The cable plug on a valve's solenoid needs an outer shell. Heights run up from its rim, distances out from the central screw's axis.

- Keep water out to IP65; oil splashes it. Show the red LED inside.
- Rim: presses on a gasket 28 mm square, corners R 2.5.
- Contact carrier, snapped in from below: 24.8 mm square to height 15, with a 5.6 mm post to 23.5. Its nib, the foot of a 7.8 mm disc centred at height 16, reaches out 12.85 mm.
- Lamp board: top at 24.8.
- M3 screw, 0.3 Nm: head 5.6 x 2.4 mm on a 6 x 0.5 mm washer, seated at 25.
- Cable entry opposite the nib, axis at height 16: a 17 mm grommet squeezed to 6 mm, starting 14.5 mm out; a 0.8 mm washer; a Pg 11 nut (18.6 x 1.41, 8.2 mm long).
- 20,000 a year.

Clear polycarbonate shows the LED without a window to seal, and its wall can spring over the carrier's nib. At 20,000 a year I injection mould it.

- **Shell:** 1.5 mm walls leave 25 mm inside at the rim, 0.1 mm a side round the carrier. The roof clears the lamp board by 0.5 mm. A 1.2 mm deep tray in the top keeps the roof at 1.5 mm too; diagonal ribs cross it.
- **Screw seat:** its 1.5 mm floor is clamped between washer and carrier post. The post takes part of the screw's force, about 0.3 / (0.2 × 0.003) = 500 N, off the roof.
- **Cable entry:** an 11 mm throat leaves a shoulder for the grommet. The 22 mm spigot keeps about 1.6 mm of wall outside the thread, and ends 29 mm out, which gives the nut 7.7 mm of thread.
- **Snap:** the nib's 8 mm dent lies on the entry's axis. A mould pilot can form it through the throat and be drawn first, so the inside slide is not trapped.

Oil can crack stressed polycarbonate, so the tightened plug needs a soak test.

The model, in CadQuery:

```python
"""Plug housing."""

from math import radians, tan
import cadquery as cq

DRAFT = 0.5
PLUG_W, PLUG_H, PLUG_R, PLUG_WALL, TRAY_DEEP, BOSS_D = 28, 28, 2.5, 1.5, 1.2, 9
PLUG_IN, ROOF_Z = PLUG_W - 2 * PLUG_WALL, PLUG_H - TRAY_DEEP - PLUG_WALL
ROOF_R = PLUG_WALL / 2  # inside, where walls and boss meet the roof
SCREW_SEAT = 25
SCREW_HOLE = 3.4
SCREW_RECESS = 6.2
GRIPS, LABEL = [(10.5, 16), (12.5, 12), (14.5, 8)], (4.5, 12.5, 4.5)
GLAND_Z, GLAND_D, GLAND_END = 16, 22, 29
PG_D = 18.6
GROMMET_X = 14.5
GROMMET_D = 17
GROMMET_L = 6
THROAT_D = 11
DENT_D, NIB_X, NIB_H, NIB_DRAFT = 8, -12.2, 0.65, 5  # the carrier's nib snaps into a dent in the wall opposite the gland


def rounded(width, height, radius):
    """A rectangle with round corners."""
    return cq.Sketch().rect(width, height).vertices().fillet(radius).reset()


def rod(d, x0, x1):
    """A cylinder on the gland's axis."""
    return cq.Workplane("YZ", origin=(x0, 0, GLAND_Z)).circle(d / 2).extrude(x1 - x0)


def drafted(d, x0, x1, draft=DRAFT):
    """The same, narrowing from x0 toward x1."""
    length = abs(x1 - x0)
    return cq.Workplane(obj=cq.Solid.makeCone(
        d / 2, d / 2 - length * tan(radians(draft)), length,
        cq.Vector(x0, 0, GLAND_Z), cq.Vector(x1 - x0, 0, 0)))


def plug_hollow():
    return (
        cq.Workplane("XY")
        .placeSketch(rounded(PLUG_IN, PLUG_IN, PLUG_R - PLUG_WALL))
        .extrude(ROOF_Z, taper=DRAFT)
        .faces(">Z").edges().fillet(ROOF_R)
    )


part = (
    cq.Workplane("XY")
    .placeSketch(rounded(PLUG_W, PLUG_W, PLUG_R))
    .extrude(PLUG_H, taper=DRAFT)
    .faces(">Z").edges().fillet(0.6)
)

# label and grips, raised on both drafted side walls
wall = cq.Plane((0, -PLUG_W / 2, 0), (1, 0, 0), (0, -1, tan(radians(DRAFT))))
raised = (
    cq.Workplane(wall)
    .pushPoints([(0, LABEL[0])])
    .placeSketch(rounded(*LABEL[1:], 0.8))
    .extrude(0.2)
)
for z, length in GRIPS:
    raised = raised.union(cq.Workplane(wall).pushPoints([(0, z)]).slot2D(length, 1).extrude(0.2))
part = part.union(raised).union(raised.mirror("XZ"))

# tray in the top, with the boss and diagonal ribs left standing
tray = rounded(PLUG_IN - 0.5, PLUG_IN - 0.5, 1).circle(BOSS_D / 2, mode="s")
for angle in 45, -45:
    tray = tray.rect(2 * PLUG_W, 1, angle=angle, mode="s")
part = part.cut(cq.Workplane("XY", origin=(0, 0, PLUG_H)).placeSketch(tray).extrude(-TRAY_DEEP))

part = part.union(drafted(GLAND_D, PLUG_IN / 2, GLAND_END)).cut(plug_hollow())

# screw boss
boss_z = SCREW_SEAT - PLUG_WALL
part = part.union(
    cq.Workplane("XY", origin=(0, 0, boss_z)).circle(BOSS_D / 2).extrude(PLUG_H - TRAY_DEEP - boss_z)
)
part = (
    part.edges(cq.selectors.BoxSelector(
        (-BOSS_D / 2 - 0.1, -BOSS_D / 2 - 0.1, ROOF_Z - 0.1),
        (BOSS_D / 2 + 0.1, BOSS_D / 2 + 0.1, ROOF_Z + 0.1),
        boundingbox=True))
    .fillet(ROOF_R)
    .faces(">Z").workplane(origin=(0, 0, PLUG_H))
    .cboreHole(SCREW_HOLE, SCREW_RECESS, PLUG_H - SCREW_SEAT)
)

# gland bore and the dent opposite
part = (
    part.cut(rod(PG_D, GROMMET_X + GROMMET_L - 1.5, GLAND_END))
    .cut(drafted(GROMMET_D + 0.2, GLAND_END, GROMMET_X))
    .cut(rod(THROAT_D, PLUG_IN / 2 - 1, GROMMET_X))
    .cut(drafted(DENT_D, NIB_X, NIB_X - NIB_H, NIB_DRAFT))
)

result = part
```
